This plate closes the jaw end of a crusher's fixed bracket and carries everything that turns. Origin on the turning axis, x toward the motor.

Jaw side: a slewing ring's inner ring, 273 mm outside, 168 bore, sixteen M16 threads on a 208 circle, grease hole at x = -104 for an M10x1 nipple. The geared outer ring ends 8 mm short of the inner ring's back and must turn free. A rolled shroud, 422 outside, is welded round it.

Carrier side: a swivel with a 116 pilot and four M12 screws on a 140 circle; a motor at x = 229 with a 101.6 pilot and two M12 screws 146 apart, its shaft passing through. Welded box walls stand with inner faces at y = ±160 and x = ±180, and a hood round the motor reaches x = 400. At the plate the front wall, at x = -180, has a slot 136 wide in its middle for the grease nipple, and the rear wall is open for 230 to let the motor through.

Prying puts 45 kNm through the ring, from any side. One per tool, 200 a year, outdoors.

The moment sets the plate. Sixteen screws on a 104 mm radius share 45 kNm, so the worst pulls with 2 x 45/(16 x 0.104) = 54 kN, 56 mm inside the wall. A strip one screw pitch wide and 23 mm thick, held flat by the ring, then bends to about 420 MPa. Toward the motor the wall is open and the pull must reach the side walls, so the plate bends harder there. On each side of the middle the two nearest screws pull with 53 and 45 kN, 140 and 102 mm inside the side wall. Held flat by the ring, the plate takes (53 x 140 + 45 x 102)/2 = 6000 kNmm. Spread over the 106 mm up to the motor's bore, that is about 640 MPa; over only the 64 mm that lies on the ring, about 1060 MPa. The front wall's slot is narrower and leaves more plate, so it matters less. S355 would yield, so I take 25 mm wear steel of 450 HB, which yields near 1100 MPa. Toward the motor the margin hangs on how far the pull spreads, so a finite-element run must settle it before the first plates are cut.

It is laser-cut, and its seats and threads are machined after the bracket is welded, because welding would pull them out of true. The ring sits in a recess 2 mm deep and 273.2 across, which centres it and leaves 6 mm over the geared ring. Its screws pass through from inside the box.

Swivel and motor get bores with 0.2 mm of play. The motor's threads are 18 mm deep and stay blind. The outline joins a disc of 231 mm radius, the box's corners, and a nose that stands about 8 mm outside the hood for its weld.

The part in CadQuery (millimetres):

```python
"""Seat plate."""

from math import radians, tan
import cadquery as cq

TAP_DRILL = {6: 5, 8: 6.8, 10: 8.5, 12: 10.2, 14: 12, 16: 14}
CLEAR = {8: 9, 10: 11, 12: 13.5, 14: 15.5, 16: 17.5}
DRILL_POINT = 140
NIPPLE_D = 10
NIPPLE_THREAD = 8
GREASE_WAY = 9
SEAT_X, SEAT_T, SEAT_R = 646, 25, 231
BOX_Y = 208
BOX_Z = 175
HOOD_ROOT, HOOD_NOSE, HOOD_R, SEAT_LIP = (210, 173), (400, 90), 80, 8
RING_X, RING_H, RING_STEP = 586, 54, 8  # the geared ring's jaw end, measured along the axis like SEAT_X; each ring's height; the inner ring's offset toward the plate
RACE_D = 274
RING_BORE = 168
RACE_GAP = 0.5
RING_RECESS = RING_X + RING_STEP + RING_H - SEAT_X
RING_SCREW = 16
INNER_BOLT_R, INNER_BOLTS = 104, 16
RING_NIPPLE = (-INNER_BOLT_R, 0)  # faces the slot in the front wall
PILOT_PLAY = 0.2
MOTOR_Y = 229
MOTOR_PILOT = 101.6
MOTOR_BOLTS = 146
MOTOR_SCREW = 12
MOTOR_THREAD = 18
MOTOR_DRILLED = 20.5  # the screws' holes stay blind in the seat plate
SWIVEL_PILOT = 116
SWIVEL_BOLT_R = 70
SWIVEL_SCREW = 12


def point_of(d):
    return d / 2 / tan(radians(DRILL_POINT / 2))


def tapped(d, thread, depth):
    """The room of a blind tapped hole, from z = 0 down."""
    core = TAP_DRILL[d]
    return (
        cq.Workplane("XZ")
        .polyline([
            (0, 0), (d / 2, 0), (d / 2, -thread), (core / 2, -thread),
            (core / 2, -depth), (0, -depth - point_of(core)),
        ])
        .close()
        .revolve(360, (0, 0, 0), (0, 1, 0))
    )


RING_SEAT_D, RING_SEAT_BORE = RACE_D - 2 * RACE_GAP + PILOT_PLAY, RING_BORE - 4
SWIVEL_SEAT_D, MOTOR_SEAT_D = SWIVEL_PILOT + PILOT_PLAY, MOTOR_PILOT + PILOT_PLAY
MOTOR_HOLES = [(MOTOR_Y, way * MOTOR_BOLTS / 2) for way in (1, -1)]


def seat_blank():
    nose_x, nose_y = HOOD_NOSE[0] + SEAT_LIP, HOOD_NOSE[1] + SEAT_LIP / 2
    root = HOOD_ROOT[0] + 2 * SEAT_LIP
    hood = (
        cq.Workplane("XY")
        .polyline([
            (-BOX_Y, -BOX_Z), (root, -BOX_Z), (nose_x, -nose_y),
            (nose_x, nose_y), (root, BOX_Z), (-BOX_Y, BOX_Z),
        ])
        .close()
        .extrude(SEAT_T)
        .edges("|Z").edges(">X")
        .fillet(HOOD_R + SEAT_LIP)
    )
    return cq.Workplane("XY").circle(SEAT_R).extrude(SEAT_T).union(hood)


ring_seat = (
    cq.Workplane("XY")
    .circle(RING_SEAT_D / 2)
    .circle(RING_SEAT_BORE / 2)
    .extrude(RING_RECESS)
)

plate = (
    seat_blank()
    .cut(ring_seat)
    .faces(">Z").workplane(origin=(0, 0, SEAT_T)).tag("top")
    .pushPoints([(0, 0)])
    .hole(SWIVEL_SEAT_D)
    .workplaneFromTagged("top")
    .pushPoints([(MOTOR_Y, 0)])
    .hole(MOTOR_SEAT_D)
    .workplaneFromTagged("top")
    .polarArray(INNER_BOLT_R, 180 / INNER_BOLTS, 360, INNER_BOLTS)
    .hole(CLEAR[RING_SCREW])
    .workplaneFromTagged("top")
    .pushPoints([RING_NIPPLE])
    .cboreHole(GREASE_WAY, NIPPLE_D, NIPPLE_THREAD)
    .workplaneFromTagged("top")
    .polarArray(SWIVEL_BOLT_R, 45, 360, 4)
    .hole(SWIVEL_SCREW)
)

for x, y in MOTOR_HOLES:
    plate = plate.cut(tapped(MOTOR_SCREW, MOTOR_THREAD, MOTOR_DRILLED).translate((x, y, SEAT_T)))

result = plate
```
